The crank of a hand grinder plugs into the auger and is pulled out for washing. This part is the plug.

Depths are from the auger's rear face:
- Auger socket: a hexagon 18 mm across flats, narrowing by 0.6° a side, 24.5 mm deep. A round room of 17.2 mm diameter follows, to 35.5.
- In that room stands a fixed round stud on the axis: an 8.4 mm head at 29 to 30, tapering towards you, and a 7 mm neck from 30.5 on.
- Crank: a 7 mm stainless rod whose end is flattened to 2.8 × 13.7 mm, lying from 1.5 to 19.5. It must be fast in this part for good.
- The auger's tail is 24.6 mm in diameter there and runs in a fixed barrel that ends level with it; do not rub on the barrel.

It carries 3.8 N m. It should go in whichever way the hexagon fits, stay in by itself, and let go at a firm pull. 100,000 a year.

Two jobs are kept apart: a hexagon carries the torque and two clips only hold the plug in.

Acetal suits both, as it is tough and springs back. It is injection moulded round the crank's flat, so the rod cannot turn or pull out and nothing needs fixing later.

The hexagon is 17.8 mm across flats, 0.1 mm a side under the socket, and reaches 22.5 mm deep. Two lengthwise channels beside the flat keep the plastic's thickness even. Outside the auger a round collar, 24 mm in diameter, covers most of the rod's change of shape and stays inside the tail's diameter, clear of the barrel.

The clips are 5 mm wide and about 1.6 mm thick. They open by 0.6 mm over the stud's head, a strain of 1.5 × 1.6 × 0.6 / 8², about 2 %. Their catching faces slope, so a firm pull frees them. As the stud is round, all six positions work.

The model, in CadQuery:

```python
"""Hub."""

import math
import cadquery as cq

DRAFT = 0.6
PLAY = 0.2  # across the hexagon's flats, so 0.1 a side; the clips also clear the stud's head by 0.1
BARB = 0.6
CLIP_W = 5
TAIL_X = -51.5
ROOT_R = 12
SOCKET_HEX = 18
STUD_X, STUD_R = -21, 3.5  # the neck of the auger's stud, where the hub's clips catch
ROD_D = 7
HUB_X = -56
ROD_X, FLAT_L, HUB_END = -32, 18, -29
FLAT_X = ROD_X - FLAT_L / 2


def turned(points):
    """Revolves an outline of (along, radius) points."""
    return cq.Workplane("XY").polyline(points).close().revolve(360, (0, 0, 0), (1, 0, 0))


def hexagon(across):
    corner_r = across / 2 / math.cos(math.radians(30))
    angles = [math.radians(30 + 60 * k) for k in range(6)]
    return [(corner_r * math.cos(a), corner_r * math.sin(a)) for a in angles]


def channel_outline(across, grow):
    """A channel of 7.5 x 7.5 with sides at 88 degrees, its floor and sides moved out by grow."""
    lean = math.radians(2)
    floor, mouth = across / 2 - 3.75 - grow, across / 2 + 3.75
    mouth_w = 3.75 + grow / math.cos(lean)
    floor_w = mouth_w - (mouth - floor) * math.tan(lean)
    return [(floor, -floor_w), (mouth, -mouth_w), (mouth, mouth_w), (floor, floor_w)]


def make_crank():
    """The crank's flat, and its change to the round rod."""
    flat_end = ROD_X - FLAT_L
    flat = cq.Sketch().rect(0.4 * ROD_D, 1.96 * ROD_D).vertices().fillet(0.1)
    rod = cq.Sketch().rect(ROD_D - 0.04, ROD_D - 0.04).vertices().fillet(ROD_D / 2 - 0.05)
    plane = cq.Workplane("YZ", origin=(flat_end, 0, 0))
    neck = plane.placeSketch(flat, rod.moved(cq.Location(cq.Vector(0, 0, -1.2 * ROD_D)))).loft()
    blade = cq.Workplane("YZ", origin=(flat_end, 0, 0)).placeSketch(flat).extrude(FLAT_L)
    return blade.union(neck)


def hub_body():
    across, start, tip = SOCKET_HEX - PLAY, TAIL_X - 0.2, STUD_X + 3.2
    length = HUB_END - start

    # Hexagon, with two channels that keep the wall even
    core = (
        cq.Workplane("YZ", origin=(start, 0, 0))
        .polyline(hexagon(across))
        .close()
        .extrude(length, taper=DRAFT)
    )
    channels = (
        cq.Workplane("YZ", origin=(start, 0, 0))
        .polyline(channel_outline(across, 0))
        .close()
        .workplane(offset=length)
        .polyline(channel_outline(across, length * math.tan(math.radians(DRAFT))))
        .close()
        .loft(ruled=True)
        .mirror("XZ", union=True)
    )
    end = turned([(start, 0), (start, ROOT_R), (HUB_END - 0.4, ROOT_R), (HUB_END, 0)])

    # Two clips for the auger's stud; their backs slope, so that a firm pull frees the crank
    z = STUD_R + BARB + PLAY
    clips = (
        cq.Workplane("XZ")
        .polyline([
            (HUB_END - 1, z),
            (STUD_X - 0.5, z),
            (STUD_X + 0.1, STUD_R + 0.1),
            (STUD_X + 1, STUD_R + 0.1),
            (tip, z + 0.3),
            (tip, z + 1.4),
            (HUB_END - 1, z + 1.8),
        ])
        .close()
        .extrude(CLIP_W / 2, both=True)
        .mirror("XY", union=True)
    )

    flange = (
        turned([(HUB_X - 0.3, 0), (HUB_X, ROOT_R - 0.1), (TAIL_X - 0.1, ROOT_R - 0.1), (TAIL_X + 0.2, 0)])
        .edges("%CIRCLE")
        .edges("<X")
        .fillet(2)
    )
    return core.cut(channels).intersect(end).union(clips).union(flange)


# Its origin is the middle of the crank's flat.
result = hub_body().cut(make_crank()).translate((-FLAT_X, 0, 0))
```
